- Last gear of a small gearmotor, which also turns a push-on wheel.
- Datum: the gearbox's mid-plane, z outward along the output axis.
- Driven 4:1 by an acetal pinion: 9 teeth, module 0.5, profile shift +0.4, z 5 to 7.9, its axis 11.25 mm away.
- Case: 10 mm of radius inside, but bosses reach in to 9.45 mm from the axis; thrust face at z 8; plain bore 6.6 mm across, ending at z 10.2.
- A loose gear behind it ends at z 5.15.
- A 2 mm steel pin, knurled to 2.12 between z 7.5 and 11.5, joins it to a stub across the box. The pin must stop at z 12, as this sets the loose gear's float.
- The wheel's socket starts at z 10.7 and grips for 8 mm: 5.4 mm round, flats 3.7 apart.
- Stall torque 0.08 N m. The wheel's 2.1 N acts at z 27.7.
- Dry and indoors; 24,000 a year.

Gear, journal and wheel shaft are one PA6 moulding, so no joint between them has to carry the stall torque. Nylon also runs well against the acetal pinion.

Four to one on nine teeth gives 36. A profile shift of -0.4 balances the pinion's and keeps the 11.25 mm centres. The tips are at 9.3 mm radius, which clears the case's bosses by 0.15 mm. The face is 2.6 mm wide, from z 5.3 to 7.9. Stall puts 0.08 / 0.009 = 8.9 N on a tooth, and with a form factor of 0.3 that is 8.9 / (2.6 x 0.5 x 0.3) = 23 MPa, which nylon bears.

The 6.4 mm journal runs to z 10.7, and the flats go on to 18.3. The pin is pressed into a 1.92 mm blind bore whose floor at z 12 sets its depth. A second hole cores the shaft's end and leaves a 1.3 mm floor. The gate sits in a 0.5 mm well, so its scar stays below the gear's back face.

The model, in build123d:

```python
"""Output gear."""

import math
from build123d import *

PIN_DRAFT = 0.5
KNURL_D, KNURL_BITE = 2.12, 0.2     # on the 2 mm shafts
LEAD_IN = 0.3
SHAFT_D, SHAFT_FLATS = 5.4, 3.7     # the TT gearmotor's wheel shaft
JOURNAL_D, JOURNAL_END, SHAFT_END = 6.4, 10.7, 18.3
OUTPUT_PIN_L = 24
BORE_FLOOR = 1.3
OUTPUT_BACK = 5.3
GEAR_TOP = 7.9
WELL_D = 2.2
WELL_DEPTH = 0.5
WELL_X = 5.4
MODULE, BACKLASH = 0.5, 0.06
OUTPUT_TEETH = 36
LAST_SHIFT = 0.4
CUT = Mode.SUBTRACT


def boss(spots, d, z0, z1, draft=PIN_DRAFT, mode=Mode.ADD, plane=Plane.XY):
    """Round bosses or holes, d across at z0 and narrowing toward z1."""
    with BuildSketch(plane.offset(z0)) as sketch:
        with Locations(*spots):
            Circle(d / 2)
    extrude(sketch.sketch, amount=z1 - z0, dir=plane.z_dir, taper=draft, mode=mode)


def lead_in(spots, d, z, into, size=LEAD_IN, plane=Plane.XY):
    """A chamfer on the mouth, at z, of holes that run on in the sense of into."""
    boss(spots, d + 2 * size, z, z + math.copysign(size, into), 45, CUT, plane)


def two_flats(d, flats, plane):
    with BuildSketch(plane) as sketch:
        Circle(d / 2)
        Rectangle(d + 1, flats, mode=Mode.INTERSECT)
    return sketch.sketch


def polar(r, degrees):
    return r * math.cos(math.radians(degrees)), r * math.sin(math.radians(degrees))


def spur(teeth, shift, z, turn=0.0):
    """Involute teeth of 20 degrees, the first on +x."""
    pitch_r, pressure = MODULE * teeth / 2, math.radians(20)
    base_r, root_r = pitch_r * math.cos(pressure), pitch_r - MODULE * (1.25 - shift)
    tip_r = pitch_r + MODULE * (shift + (1 if teeth > 12 else 0.85))   # small pinions are topped
    involute = lambda a: math.tan(a) - a
    half = lambda r: math.degrees((math.pi / 2 + 2 * shift * math.tan(pressure) - BACKLASH / MODULE) / teeth
                                  + involute(pressure) - involute(math.acos(min(base_r / r, 1))))
    radii = (root_r, (max(root_r, base_r) + tip_r) / 2, tip_r)
    flank = lambda k, side: [polar(r, turn + 360 * k / teeth + side * half(r)) for r in radii]
    edges = []
    for k in range(teeth):
        rising, falling = flank(k, -1), flank(k, 1)
        edges += [Edge.make_three_point_arc(*rising), Edge.make_line(rising[2], falling[2]),
                  Edge.make_three_point_arc(*falling[::-1]), Edge.make_line(falling[0], flank(k + 1, -1)[0])]
    return Face(Wire(edges)).moved(Location((0, 0, z)))


def gate_well(x, back):
    boss([(x, 0)], WELL_D, back, back + WELL_DEPTH, 15, CUT)


def wheel_shaft(back):
    """Journal and flats. The output pin is pressed to the floor of a blind bore, so its length sets the loose gear's end float."""
    boss([(0, 0)], JOURNAL_D, GEAR_TOP, JOURNAL_END, 0)
    extrude(two_flats(SHAFT_D, SHAFT_FLATS, Plane.XY.offset(JOURNAL_END)), amount=SHAFT_END - JOURNAL_END - 0.5)
    extrude(two_flats(SHAFT_D, SHAFT_FLATS, Plane.XY.offset(SHAFT_END - 0.5)), amount=0.5, taper=25)
    boss([(0, 0)], KNURL_D - KNURL_BITE, back, OUTPUT_PIN_L / 2, 0, CUT)
    lead_in([(0, 0)], KNURL_D - KNURL_BITE, back, 1)
    boss([(0, 0)], 1.9, SHAFT_END, OUTPUT_PIN_L / 2 + BORE_FLOOR, mode=CUT)


with BuildPart() as gear:
    extrude(spur(OUTPUT_TEETH, -LAST_SHIFT, OUTPUT_BACK), amount=GEAR_TOP - OUTPUT_BACK)
    wheel_shaft(OUTPUT_BACK)
    gate_well(WELL_X, OUTPUT_BACK)

result = gear.part
```
